A child's suitcase has a lion's face on its lid, with a brown mane standing round it. The mane is hollow and made in two halves; this is the half that faces forward. Measure from the middle of the face, in the plane where the halves meet.

- The face is round and tapers forward; its radius is 57.2 mm in this plane.
- The rear half is fixed to the lid later, with this half on it. Its rim follows overlapping round lobes, 231 mm wide and 236 mm high overall.
- The rear half has eight seats, 1.5 mm deep, at (±30, ±76.5) and (±84.5, ±47) mm. Each is 6.3 mm wide and 7 mm long, with its length pointing at the middle.
- Screws of 2.9 mm come through these seats from behind and reach 9 mm past the plane.
- No fixing may show from the front.
- It gets knocks in car boots and wet in rain.
- 30,000 a year.

The visible side has to be clean, so everything that holds this half stands inside it. It is an ABS moulding with a 2 mm wall, pulled straight forward off its core. The lobes are flattened balls up to 24 mm deep that run into each other, and none of them undercuts the pull.

Eight 6 mm bosses stand in the hollow and take the screws from behind. Each reaches 1.5 mm past the parting plane into its seat in the rear half. The seats are long toward the middle, so the bosses can shift along them if the halves shrink unequally, and together they still centre the part.

The opening for the face has a radius of 57.5 mm. That leaves 0.3 mm round the face at the parting plane, and more in front, where the face tapers away.

CAD program (CadQuery, mm):

```python
"""Mane front."""

from math import radians, tan
import cadquery as cq

SIDES = (1, -1)
MANE_PILOT = 2.3
MANE_WALL = 2
LOBES = [(0, s * 42, 76, 30) for s in SIDES] + [(s * 52, t * 37.5, 55.5, 30) for s in SIDES for t in SIDES]
LOBES += [(s * 60, 0, 55.5, 28) for s in SIDES]
MANE_HOLES = [(s * x, t * z) for x, z in ((30, 76.5), (84.5, 47)) for s in SIDES for t in SIDES]
MANE_FRONT = 0.8
MANE_BOSS, MANE_SPIGOT = 6, 1.5
FACE_R = 58


def post(x, z, y0, y1, d, draft=0.6):
    """A round boss or hole along y: d across at y0, and wider by its draft at y1."""
    length = y1 - y0
    cone = cq.Solid.makeCone(
        d / 2, d / 2 + length * tan(radians(draft)), length, cq.Vector(x, y0, z), cq.Vector(0, 1, 0)
    )
    return cq.Workplane(obj=cone)


def lobes(inset=0):
    """Flattened balls that run into each other: their half toward +y."""
    dome = cq.Workplane()
    for x, z, r, depth in LOBES:
        depth = depth * MANE_FRONT - inset
        flatten = cq.Matrix([[depth / (r - inset), 0, 0, 0], [0, 1, 0, 0], [0, 0, 1, 0]])
        ball = cq.Workplane().sphere(r - inset).val().transformGeometry(flatten)
        place = cq.Plane(origin=(x, 0, z), xDir=(0, -1, 0), normal=(z, 0, -x))
        dome = dome.union(cq.Workplane(obj=ball.moved(cq.Location(place))))
    return dome.intersect(cq.Workplane().box(300, 50, 300, centered=(True, False, True)))


bosses = cq.Workplane()
for x, z in MANE_HOLES:
    pilot = post(x, z, -MANE_SPIGOT, 30, MANE_PILOT + 0.1, -0.52)
    bosses = bosses.union(post(x, z, -MANE_SPIGOT, 30, MANE_BOSS).cut(pilot))

# The bosses end inside the wall, and stand out below the rim
boss_room = lobes(MANE_WALL / 2).union(cq.Workplane("XZ").circle(150).extrude(2))

# Room for the tapered face: the front half's opening is the smaller
face_opening = cq.Workplane("ZX").circle(FACE_R + 0.3 - 0.8).extrude(35)

mane = (
    lobes()
    .cut(lobes(MANE_WALL))
    .union(bosses.intersect(boss_room))
    .cut(face_opening)
)

result = mane
```
